- Keeps hands and loose cable off a shaft coupling that turns at 1,500 rpm, between a router's vertical ball screw and its motor.
- Datum: screw axis, and the top of the bearing housing below the coupling.
- The coupling is 55 mm across and stands from 37 to 111 above the datum. A bearing cap 70 square lies below it.
- The housing is 96 wide. Its rear face is 40 behind the axis and has two M5 threads 30 apart, 19 below the datum.
- The motor's plate starts 121 above the datum.
- The ram's flat wall is 65 ahead of the axis. Rail blocks pass 55 to either side, and the bars bolted to them pass 50 to either side.
- Fitters must reach the coupling's set screws with the motor in place.
- 30 a year.

The ram's wall already screens the front, so the guard is a three-sided channel that comes off to the rear with two screws.

It is 2 mm DC01, laser-cut, bent and powder-coated. At 94 mm wide it clears the passing bars by 3 mm and the rail blocks by 8 mm, and the coupling has 17.5 mm at each side inside. The 88 mm legs end 19 mm short of the ram's wall. Legs nearly as long as the base is wide need a gooseneck punch for the second bend.

The housing is wider than the 90 mm inside the channel, so the legs can't pass it. They start 3 mm above it, and only a 50 mm tab runs down its rear face to the M5 screws. The top stops 3 mm below the motor's plate.

CAD program (FreeCAD, mm):

```python
"""Coupling guard. Its origin is on its rear face, 42 behind the screw axis, and level with the M5 screws,
19 below the top of the bearing housing; y points forward to the ram and z up."""

import FreeCAD as App
import Part
from FreeCAD import Vector

BACK = Vector(0, 1, 0)
SIDES = (-1, 1)


def row(count, pitch, middle=0):
    return [middle + (k - (count - 1) / 2) * pitch for k in range(count)]


CLEAR = {3: 3.4, 4: 4.5, 5: 5.5, 6: 6.6, 8: 9, 10: 11, 12: 13.5, 16: 17.5, 24: 26}
SHEET = 2
RAM_Z = 720
RAM_LENGTH = 1385
RAM_TOP = RAM_Z + RAM_LENGTH
RAM_FLANGE = 19
SEAM = 3
SCREW_Z = 1973
BEARING_BLOCK = (96, 90, 38)
BEARING_LIP = 8.2
COUPLING_GUARD, GUARD_TAB, GUARD_SCREWS = (94, 88), (50, 12), row(2, 30)


def block(x0, x1, y0, y1, z0, z1):
    corner = Vector(min(x0, x1), min(y0, y1), min(z0, z1))
    return Part.makeBox(abs(x1 - x0), abs(y1 - y0), abs(z1 - z0), corner)


def rounded(x, y0, y1, z0, z1, radius):
    """A block from -x to x with its two upright edges at y0 rounded."""
    body = block(-x, x, y0, y1, z0, z1)
    edges = [e for e in body.Edges if e.BoundBox.ZLength > 1 and e.CenterOfMass.y < (y0 + y1) / 2]
    return body.makeFillet(radius, edges)


def channel(width, depth, z0, z1, thickness=SHEET):
    """Bent sheet: width and depth are those of its outside."""
    outer = rounded(width / 2, 0, depth, z0, z1, 2 * thickness)
    inner = rounded(width / 2 - thickness, thickness, depth, z0, z1, thickness)
    return outer.cut(inner)


GUARD_Z = SCREW_Z - BEARING_LIP + BEARING_BLOCK[2] / 2

(width, depth), (tab, below) = COUPLING_GUARD, GUARD_TAB
guard = channel(width, depth, -below, RAM_TOP + RAM_FLANGE - SEAM - GUARD_Z)
for s in SIDES:
    guard = guard.cut(block(s * tab / 2, s * width / 2, 0, depth, -below, BEARING_BLOCK[2] / 2 + SEAM))
for x in GUARD_SCREWS:
    guard = guard.cut(Part.makeCylinder(CLEAR[5] / 2, SHEET, Vector(x, 0, 0), BACK))

result = guard.removeSplitter()
Part.show(result)
```
